Background: hydraulic hoses run over plastic sheaves at the head of a lift mast. One bracket has a sheave on each side, and both need an axle.

Requirements:
- The bracket is a 12.7 mm steel plate with a 33.3 mm hole.
- Each sheave is 24 mm wide with a bore of 25.15 mm, and runs 2 mm clear of the bracket's face.
- The sheaves turn slowly, with hose speeds up to 0.2 m/s.
- Allow 500 N of hose pull on each sheave.
- A fitter must be able to change a worn sheave on the mast with hand tools.
- Indoor dust, no regular greasing.
- 150 a year.

One axle through the plate keeps both sheaves in line, which two separate studs would not ensure. It is turned from S355 bar, because its middle is welded into the bracket.

The 33 mm middle is 16.7 mm long and stands 2 mm out of each face, so its shoulders hold the sheaves off the plate without spacers. This leaves no room for an ordinary weld: a 3 mm fillet would stand 1 mm past the shoulder and rub on the sheave. So the bracket's designer is asked to countersink the hole on one face, 3 mm deep at 45 degrees, which opens it to 39.3 mm there. The hole is still plain, and the axle must not be welded in before this is cut. The weld fills that groove and is ground to less than 1 mm proud, so it stays more than 1 mm off the sheave. The axle's middle is a plain cylinder to suit: a groove turned in it instead would narrow the sheave's shoulder, and the journal would keep the torch from the groove's root. The journals are 24.97 mm, which leaves the sheaves 0.18 mm of play. Strength does not set their size: 500 N at 14 mm from the plate gives about 5 MPa.

Beyond each sheave, after 0.2 mm of end play, a groove of 23.9 mm takes a standard 25 mm circlip. A fitter removes the clip and slides the sheave off. Each end is chamfered to start the sheave and the clip. The whole axle is 72 mm long.

CAD program (FreeCAD, mm):

```python
"""Twin stub."""

import FreeCAD as App
import Part
from FreeCAD import Vector

PLATE_13 = 12.7
CIRCLIP = {20: (19, 1.2, 1.3), 25: (23.9, 1.2, 1.3), 40: (37.5, 1.75, 1.85)}  # DIN 471: groove, ring, groove's width
SHOULDER = {20: 2, 25: 2.2, 40: 3.8}  # DIN 471: the shaft beyond the groove
PIN_PLAY = 0.06
END_PLAY = 0.2
SHEAVE_GAP = 2
HOSE_SHEAVE_W = 24
HOSE_JOURNAL = 25
HOSE_BOSS = 33  # plain: the groove for its weld has yet to be countersunk in the bracket's hole


def turned(*profile):
    """A body of revolution about z through the corners (diameter, z)."""
    points = [Vector(d / 2, 0, z) for d, z in profile]
    half = Part.Face(Part.makePolygon(points + points[:1]))
    return half.revolve(Vector(0, 0, 0), Vector(0, 0, 1), 360)


def journal(size, start, length):
    """The corners of a journal with a DIN 471 groove at its end."""
    d, (groove, _, width), end = size - PIN_PLAY / 2, CIRCLIP[size], start + length + END_PLAY
    tip = end + width + SHOULDER[size]
    return [(d, start), (d, end), (groove, end), (groove, end + width), (d, end + width), (d, tip - 0.55), (d - 1.1, tip)]


def hose_journal():
    """From the middle of the bracket that its boss is welded into."""
    shoulder = PLATE_13 / 2 + SHEAVE_GAP
    corners = [(HOSE_BOSS, shoulder), *journal(HOSE_JOURNAL, shoulder, HOSE_SHEAVE_W)]
    return [*corners, (0, corners[-1][1])]


stub = turned(*[(d, -z) for d, z in reversed(hose_journal())], *hose_journal())

result = stub
Part.show(result)
```
